This frame joins the two drive servos, the front ball and the upper storeys of a 460 g classroom robot; 50 are needed a year. Measure from the nose on the centre line, at floor level. The servo bodies, 40.5 mm long and 20 high, have their middles 88.5 mm back and 33.5 mm up. Their lugs bear from inside on planes 39.5 mm either side of centre, with screws on 48 × 10 mm, and each servo can react 0.31 N m. A 1.5 mm cross pin for a 25.4 mm ball lies 5 mm ahead of the nose and 12.7 mm up. A level top at 49 mm takes 4-40 screws at ±35 mm, 18 and 113 mm back, a grommet for a 13 mm hole 78 mm back, and a 10 mm strap, 8.5 mm left of centre, that passes down through it at 26.5 and 59.5 mm. A screwdriver must reach the servo trimmers from behind, 24.5 mm off centre and 33.5 mm up.

One folded sheet gives the level top, two upright servo walls and the ball's fork without a joint. I take 1.52 mm aluminium 5052-H32, which folds at an inside radius equal to its thickness. Stall torque puts only 0.31 / 0.048 = 6.5 N on each end of a servo.

The walls stand 82 mm apart outside, so their inner faces meet the lugs. Windows of 41 × 20.4 mm clear the servo bodies, and 4.8 mm of wall remains below them.

The nose flange tapers down to two lugs folded forward, 26 mm apart inside, with an arch over the ball. Narrow reliefs free the lugs from the flange. The screw holes at ±35 mm end only 1.4 mm from the side bends, and the two 7 mm holes behind the nose 1.5 mm, so they are drilled after folding, as are the pin holes, which must line up. The servo windows end 2.3 mm below the same bends, too near for a 41 mm edge to stay straight, so they are cut 3 mm low at the top in the flat sheet and milled to full height after folding. Slots in the tail flange, level with the axle, lead a driver to the trimmers. Further slots and 3.2 mm holes in the top are left for additions.

CAD program (CadQuery, mm):

```python
"""Chassis."""

import math

import cadquery as cq

LEFT, RIGHT = 1, -1
SIDES = (LEFT, RIGHT)
UNC_HOLE = 3.2
LEAD_IN = 0.3
AXLE_Y = 98.5
TYRE_D = 67
AXLE_Z = TYRE_D / 2
BALL_D = 25.4
BALL_Y = -5
BALL_Z = BALL_D / 2
PIN_HOLE = 1.8
SERVO_OFFSET = 10
SERVO_HOLES = (48, 10)
SERVO_Y = AXLE_Y - SERVO_OFFSET
CHASSIS_W, CHASSIS_L, CHASSIS_TOP, SHEET = 82, 127, 49, 1.52
BEND_R = SHEET
FOLD = BEND_R + SHEET
WALL_TOP, WALL_X = CHASSIS_TOP - FOLD, CHASSIS_W / 2 - SHEET
SLOT_W, CORNER_R, SMALL_R = 3, 2, 0.8
SIDE_FRONT, SIDE_FRONT_Z, SIDE_KNEE, SIDE_BOTTOM = 6, 31, 47, 18.5
SIDE_SLOT, SIDE_SLOT_STEP, SIDE_SLOT_L = (21, 38.5), (12, -6.2), 22
SERVO_WINDOW, RIB_NOTCH = (41, 20.4), (52, 2.6)  # for a standard-size servo
SIDE_HOLE_Y = 122
FLANGE_HALF, NOSE_SHOULDER_Z, NOSE_FOOT_HALF = 34.3, 44, 20.5
NOSE_SLOTS = ((17.2, 38.7, 18.5), (19, 32.2, 10))  # x, z, length
ARCH_R, RELIEF_Z, RELIEF_W, RELIEF_X = 13.3, 20.4, 1.6, 17
LUG_X, LUG_R = 14.5, 3.2
NOSE_BOTTOM, LUG_TOP = BALL_Z - LUG_R, RELIEF_Z - RELIEF_W / 2
TAIL_BOTTOM, TAIL_RELIEF, TAIL_SLOT_Z = 28, (1.6, 4.5), AXLE_Z  # the outer slots lead a driver to the servos' trimmers
BIG_HOLE, BIG_HOLE_D = (33, 10.5), 7
TOP_SLOT_X, TOP_SLOT_YS, TOP_SLOT_L = 31.5, (44, 69.5, 95), 16
MIDDLE_SLOT_YS, MIDDLE_SLOT_L = (11.5, 63.5), 10
CROSS_SLOT_Y, CROSS_SLOT_STEP, CROSS_SLOT_L = 118.5, 21, 14
SPARE_HOLES = ((28.5, 31), (-28.5, 31), (28.5, 108), (-28.5, 108), (0, 112))
GROMMET_Y = 78
GROMMET_HOLE = 13
POST_X = 35
POST_FRONT = 18
POST_REAR = 113
POSTS = [(s * POST_X, y) for y in (POST_FRONT, POST_REAR) for s in SIDES]
BATTERY_SIZE, BATTERY_AT = (52, 30, 17), (-11, 43)  # two 803048 cells
BATTERY_FRONT = BATTERY_AT[1] - BATTERY_SIZE[1] / 2
BATTERY_REAR = BATTERY_AT[1] + BATTERY_SIZE[1] / 2
STRAP_X = 8.5
STRAP_SLOT = (11, 3)
STRAP_SLOTS = [(STRAP_X, BATTERY_FRONT - STRAP_SLOT[1] / 2), (STRAP_X, BATTERY_REAR + STRAP_SLOT[1] / 2)]


def grid_points(pitch_x, pitch_y, columns, rows, at=(0, 0)):
    return [(at[0] + (i - (columns - 1) / 2) * pitch_x, at[1] + (j - (rows - 1) / 2) * pitch_y) for i in range(columns) for j in range(rows)]


BIG_HOLES = [(s * BIG_HOLE[0], BIG_HOLE[1]) for s in SIDES]


def chassis_top():
    half, (relief_w, relief_l) = CHASSIS_W / 2 - FOLD, TAIL_RELIEF
    strap_slots = (
        cq.Workplane("XY", origin=(0, 0, CHASSIS_TOP))
        .pushPoints(STRAP_SLOTS)
        .rect(*STRAP_SLOT)
        .extrude(-SHEET)
        .edges("|Z")
        .fillet(LEAD_IN)
    )
    return (
        cq.Workplane("XY", origin=(0, 0, CHASSIS_TOP))
        .moveTo(0, FOLD)
        .lineTo(FLANGE_HALF, FOLD)
        .radiusArc((FLANGE_HALF + SIDE_FRONT - FOLD, SIDE_FRONT), SIDE_FRONT - FOLD)
        .lineTo(half, SIDE_FRONT)
        .lineTo(half, CHASSIS_L)
        .lineTo(FLANGE_HALF + relief_w, CHASSIS_L)
        .lineTo(FLANGE_HALF + relief_w, CHASSIS_L - relief_l)
        .threePointArc(
            (FLANGE_HALF + relief_w / 2, CHASSIS_L - relief_l - relief_w / 2),
            (FLANGE_HALF, CHASSIS_L - relief_l),
        )
        .lineTo(FLANGE_HALF, CHASSIS_L - FOLD)
        .lineTo(0, CHASSIS_L - FOLD)
        .close()
        .extrude(-SHEET)
        .mirror("YZ", union=True)
        .pushPoints([(s * TOP_SLOT_X, y) for s in SIDES for y in TOP_SLOT_YS])
        .slot2D(TOP_SLOT_L, SLOT_W, 90)
        .cutBlind(-SHEET)
        .pushPoints([(0, y) for y in MIDDLE_SLOT_YS])
        .slot2D(MIDDLE_SLOT_L, SLOT_W, 90)
        .cutBlind(-SHEET)
        .pushPoints(grid_points(CROSS_SLOT_STEP, 0, 3, 1, (0, CROSS_SLOT_Y)))
        .slot2D(CROSS_SLOT_L, SLOT_W)
        .cutBlind(-SHEET)
        .pushPoints(SPARE_HOLES)
        .circle(UNC_HOLE / 2)
        .cutBlind(-SHEET)
        .pushPoints([(0, GROMMET_Y)])
        .circle(GROMMET_HOLE / 2)
        .cutBlind(-SHEET)
        .cut(strap_slots)
    )


def chassis_side():
    """Drawn in y and z."""
    window = (
        cq.Workplane("YZ", origin=(WALL_X, SERVO_Y, AXLE_Z))
        .rect(*SERVO_WINDOW)
        .extrude(SHEET)
        .edges("|X")
        .fillet(SMALL_R)
    )
    return (
        cq.Workplane("YZ", origin=(WALL_X, 0, 0))
        .polyline([(SIDE_FRONT, WALL_TOP), (SIDE_FRONT, SIDE_FRONT_Z), (SIDE_KNEE, SIDE_BOTTOM), (CHASSIS_L, SIDE_BOTTOM), (CHASSIS_L, WALL_TOP)])
        .close()
        .extrude(SHEET)
        .edges("|X and (not >Z)")
        .fillet(CORNER_R)
        .pushPoints([(SIDE_SLOT[0] + k * SIDE_SLOT_STEP[0], SIDE_SLOT[1] + k * SIDE_SLOT_STEP[1]) for k in range(3)])
        .slot2D(SIDE_SLOT_L, SLOT_W)
        .cutBlind(SHEET)
        .cut(window)
        .pushPoints([(SERVO_Y, AXLE_Z)])
        .slot2D(*RIB_NOTCH)
        .cutBlind(SHEET)
        .pushPoints(grid_points(*SERVO_HOLES, 2, 2, (SERVO_Y, AXLE_Z)) + grid_points(0, SERVO_HOLES[1], 1, 2, (SIDE_HOLE_Y, AXLE_Z)))
        .circle(UNC_HOLE / 2)
        .cutBlind(SHEET)
    )


def chassis_nose():
    """Drawn in x and z, without the lugs."""
    nose = (
        cq.Workplane("XZ")
        .polyline([(0, WALL_TOP), (0, NOSE_BOTTOM), (NOSE_FOOT_HALF, NOSE_BOTTOM), (FLANGE_HALF, NOSE_SHOULDER_Z), (FLANGE_HALF, WALL_TOP)])
        .close()
        .extrude(-SHEET)
        .edges("|Y and (not <X) and (not >Z)")
        .fillet(CORNER_R)
    )
    for x, z, length in NOSE_SLOTS:
        nose = nose.pushPoints([(x, z)]).slot2D(length, SLOT_W).cutBlind(-SHEET)
    return (
        nose.mirror("YZ", union=True)
        .pushPoints([(0, RELIEF_Z)])
        .circle(ARCH_R)
        .cutBlind(-SHEET)
        .pushPoints([(0, RELIEF_Z)])
        .slot2D(2 * RELIEF_X, RELIEF_W)
        .cutBlind(-SHEET)
        .pushPoints([(0, RELIEF_Z / 2)])
        .rect(2 * (LUG_X + BEND_R), RELIEF_Z)
        .cutBlind(-SHEET)
    )


def chassis_lug():
    """Drawn in y and z."""
    tip, middle = [
        (BALL_Y + LUG_R * math.cos(math.radians(a)), BALL_Z + LUG_R * math.sin(math.radians(a)))
        for a in (140, 205)
    ]
    return (
        cq.Workplane("YZ", origin=(LUG_X, 0, 0))
        .moveTo(BALL_Y, NOSE_BOTTOM)
        .lineTo(-BEND_R, NOSE_BOTTOM)
        .lineTo(-BEND_R, LUG_TOP)
        .lineTo(*tip)
        .threePointArc(middle, (BALL_Y, NOSE_BOTTOM))
        .close()
        .extrude(-SHEET)
    )


def chassis_tail():
    """Drawn in x and z."""
    return (
        cq.Workplane("XZ", origin=(0, CHASSIS_L, 0))
        .moveTo(0, (WALL_TOP + TAIL_BOTTOM) / 2)
        .rect(2 * FLANGE_HALF, WALL_TOP - TAIL_BOTTOM)
        .extrude(SHEET)
        .edges("|Y and <Z")
        .fillet(CORNER_R)
        .pushPoints(grid_points(CROSS_SLOT_STEP, 0, 3, 1, (0, TAIL_SLOT_Z)))
        .slot2D(CROSS_SLOT_L, SLOT_W)
        .cutBlind(SHEET)
    )


def bend_sketch(workplane, centre, quadrant):
    """The section of a right-angle bend."""

    def point(radius, degrees):
        angle = math.radians(90 * quadrant + degrees)
        return (centre[0] + radius * math.cos(angle), centre[1] + radius * math.sin(angle))

    return (
        workplane.moveTo(*point(BEND_R, 0))
        .lineTo(*point(FOLD, 0))
        .threePointArc(point(FOLD, 45), point(FOLD, 90))
        .lineTo(*point(BEND_R, 90))
        .threePointArc(point(BEND_R, 45), point(BEND_R, 0))
        .close()
    )


# side walls and ball lugs, with their bends
side_bend = bend_sketch(cq.Workplane("XZ", origin=(0, SIDE_FRONT, 0)), (CHASSIS_W / 2 - FOLD, WALL_TOP), 0).extrude(-(CHASSIS_L - SIDE_FRONT))
lug_bend = bend_sketch(cq.Workplane("XY", origin=(0, 0, NOSE_BOTTOM)), (LUG_X + BEND_R, -BEND_R), 1).extrude(LUG_TOP - NOSE_BOTTOM)
chassis = (
    chassis_side()
    .union(side_bend)
    .union(chassis_lug())
    .union(lug_bend)
)
chassis = chassis.union(cq.Workplane(obj=chassis.val().mirror("YZ")))

# top, nose and tail
nose_bend = bend_sketch(cq.Workplane("YZ"), (FOLD, WALL_TOP), 1).extrude(FLANGE_HALF, both=True)
tail_bend = bend_sketch(cq.Workplane("YZ"), (CHASSIS_L - FOLD, WALL_TOP), 0).extrude(FLANGE_HALF, both=True)
chassis = (
    chassis.union(chassis_top())
    .union(nose_bend)
    .union(chassis_nose())
    .union(tail_bend)
    .union(chassis_tail())
)

# holes close to the bends
top_holes = (
    cq.Workplane("XY", origin=(0, 0, CHASSIS_TOP))
    .pushPoints(POSTS)
    .circle(UNC_HOLE / 2)
    .pushPoints(BIG_HOLES)
    .circle(BIG_HOLE_D / 2)
    .extrude(-SHEET)
)
pin_hole = cq.Workplane("YZ", origin=(0, BALL_Y, BALL_Z)).circle(PIN_HOLE / 2).extrude(LUG_X, both=True)
chassis = chassis.cut(top_holes).cut(pin_hole)

result = chassis
```
